We need the floor of a bench tube heater; it carries everything. Datum: the heater block's axis at the floor's top face, y to the rear, mm.

- Three block posts, M4 screws from below: radius 53 at 30°, 150°, 270°
- Power board on M3 standoffs: (±34, 17), (±34, -39)
- Feet, M3: (±66, -100), (±66, 48)
- Cover, M3 screws from below into Ø4 inserts that must bear on the floor: (0, -134.7), (±93.7, -57.8), (±85.1, 23.4)
- M4 earth stud: (46, 56)
- Cable ties: (±30, -76)
- Upright face at y = 76: inlet cut-out 27.5 x 31.5 at x = 14, switch 13 x 19.2 at x = -20, both centred 22 up. The cover's opening there is 66 wide and 41 high.

The cover's inside starts at (0, -142.6) and runs in tangent arcs: R246.6 for 8°, R77.6 for 77°, R281.6 for 24.5°, R48.6 for 70.5°, then straight across. The cord pushes forward with 100 N, 27.5 up. The electronics need air. 1,500 a year.

Everything bolts to this floor and it must be earthed, so I make it from one galvanised sheet, 2 mm thick, laser cut and folded once. The outline follows the cover with about 0.7 mm of play.

The rear flange is 72 wide and 43 high, so it overlaps the cover's opening by 3 mm at the sides and 2 at the top. The cord's push bends it most where the cut-outs narrow it. At the foot of the inlet's, 100 x 21.25 N mm on 44.5 mm of remaining width gives about 72 MPa, roughly half of yield. Relief slots end the bend cleanly.

Feet and standoffs get Ø4.2 holes for pressed-in threads, since 2 mm is too thin to tap well. The cover's holes are Ø3.4, smaller than the inserts, which therefore bear on the sheet. Twenty-two slots, 26 x 3, let air in from below. Two slots with a 3 mm bridge between them hold each cable tie.

CAD program (build123d, mm):

```python
"""Base. z = 0 is the sheet's underside, 2 mm below the datum; FLOOR_Z, FLANGE_Z, SOCKET_Z and SKIRT_Z are heights above the bench, which is 6 mm lower still."""

from math import cos, radians, sin, tan
from build123d import *

WALL = 3.1
SKIRT_Z = 4
FRONT_Y = -146
DRAFT = 4
PLAN = [(250, 8), (81, 77), (285, 24.5), (52, 70.5)]  # right half of the cover's outer outline: arcs (radius, angle) from the middle of its front


def polar(radius, angles):
    return [(radius * cos(radians(a)), radius * sin(radians(a))) for a in angles]


M4_CLEAR = 4.5
POSTS = polar(53, (30, 150, 270))
FOOT_H = 6
BASE_T = 2
BEND_R = 2
BASE_GAP = 1
FLOOR_Z = FOOT_H + BASE_T
FLANGE_Y, FLANGE_W, FLANGE_Z, RELIEF = 76, 72, 51, 2
INLET_X, INLET_CUT, ROCKER_X, ROCKER_CUT, SOCKET_Z = 14, (27.5, 31.5), -20, (13, 19.2), 30
FEET = [(side * x, y) for x, y in ((66, -100), (66, 48)) for side in (1, -1)]
STUD_AT, CLINCH_HOLE = (46, 56), 4.2
TIES, TIE_SLOT, TIE_BRIDGE = [(-30, -76), (30, -76)], (5, 2), 3  # a cable tie goes round each bridge
VENT, VENT_PITCH, VENT_COUNT, VENT_FIELDS = (26, 3), 8, 11, [(-70, -24), (70, -24)]
CASE_HOLE = 3.4  # smaller than the insert, whose face bears on the base
LUG_HOLE_Y = 8
CEMENT = 0.08
POWER_AT, POWER = (0, -11), (76, 64)
POWER_HOLES = [(x * (POWER[0] / 2 - 4), y * (POWER[1] / 2 - 4)) for x in (1, -1) for y in (1, -1)]


def chain(start, arcs, inset=0):
    """The right half of an outline."""
    end, heading, edges = Vector(0, start + inset), Vector(1, 0), []
    with BuildLine(mode=Mode.PRIVATE):
        for radius, angle in arcs:
            edges.append(JernArc(end, heading, radius - inset, angle).edge())
            end, heading = edges[-1] @ 1, edges[-1] % 1
    return edges


def outline(start, arcs, inset=0):
    edges = chain(start, arcs, inset)
    end, heading = edges[-1] @ 1, edges[-1] % 1
    with BuildSketch(mode=Mode.PRIVATE) as face:
        with BuildLine():
            add(edges)
            mirror(about=Plane.YZ)
            if abs(heading.Y) < 1e-6:
                Line(end, (-end.X, end.Y))
            else:
                TangentArc(end, (-end.X, end.Y), tangent=heading)
        make_face()
    return face.sketch


def lean(z):
    """How far the skirt has leant in at that height."""
    return (z - SKIRT_Z) * tan(radians(DRAFT))


def lug_places():
    """One at the front and two on each side, facing in."""
    front, _, side, _ = chain(FRONT_Y, PLAN, WALL + lean(FOOT_H) + CEMENT)
    spots = [(front @ 0, front % 0)] + [(side @ t, side % t) for t in (0.1, 0.8)]
    spots += [(Vector(-p.X, p.Y), Vector(way.X, -way.Y)) for p, way in spots[1:]]
    return [Plane((p.X, p.Y, FLOOR_Z), way, (0, 0, 1)).location for p, way in spots]


LUGS = lug_places()
CASE_SCREWS = [tuple((place * Pos(0, LUG_HOLE_Y)).position)[:2] for place in LUGS]
STANDOFFS = [(POWER_AT[0] + x, POWER_AT[1] + y) for x, y in POWER_HOLES]

bend_y, outer = FLANGE_Y - BEND_R - BASE_T, BEND_R + BASE_T
with BuildPart() as base:
    with BuildSketch():
        add(outline(FRONT_Y, PLAN, WALL + BASE_GAP))
        with Locations((0, bend_y)):
            Rectangle(FLANGE_W + 2 * RELIEF, 20, align=(Align.CENTER, Align.MIN), mode=Mode.SUBTRACT)
            with GridLocations(FLANGE_W + RELIEF, 0, 2, 1):
                SlotOverall(4 * RELIEF, RELIEF, rotation=90, mode=Mode.SUBTRACT)
        for places, d in (([*FEET, *STANDOFFS], CLINCH_HOLE), (POSTS, M4_CLEAR), (CASE_SCREWS, CASE_HOLE), ([STUD_AT], 4)):
            with Locations(places):
                Circle(d / 2, mode=Mode.SUBTRACT)
        with Locations(VENT_FIELDS), GridLocations(0, VENT_PITCH, 1, VENT_COUNT):
            SlotOverall(*VENT, mode=Mode.SUBTRACT)
        with Locations(TIES), GridLocations(0, TIE_BRIDGE + TIE_SLOT[1], 1, 2):
            SlotOverall(*TIE_SLOT, mode=Mode.SUBTRACT)
    extrude(amount=BASE_T)
    with BuildSketch(Plane.YZ):
        with Locations((bend_y, outer)):
            Circle(outer)
            Circle(BEND_R, mode=Mode.SUBTRACT)
            Rectangle(outer, outer, align=(Align.MIN, Align.MAX), mode=Mode.INTERSECT)
        with Locations((FLANGE_Y, outer)):
            Rectangle(BASE_T, FLANGE_Z - FOOT_H - outer, align=(Align.MAX, Align.MIN))
    extrude(amount=FLANGE_W / 2, both=True)
    fillet(base.edges().filter_by(Axis.Y).group_by(Axis.Z)[-1], 3)
    with BuildSketch(Plane.XZ.offset(-FLANGE_Y)):
        for x, cut in ((INLET_X, INLET_CUT), (ROCKER_X, ROCKER_CUT)):
            with Locations((x, SOCKET_Z - FOOT_H)):
                Rectangle(*cut)
    extrude(amount=BASE_T, mode=Mode.SUBTRACT)

result = base.part
```
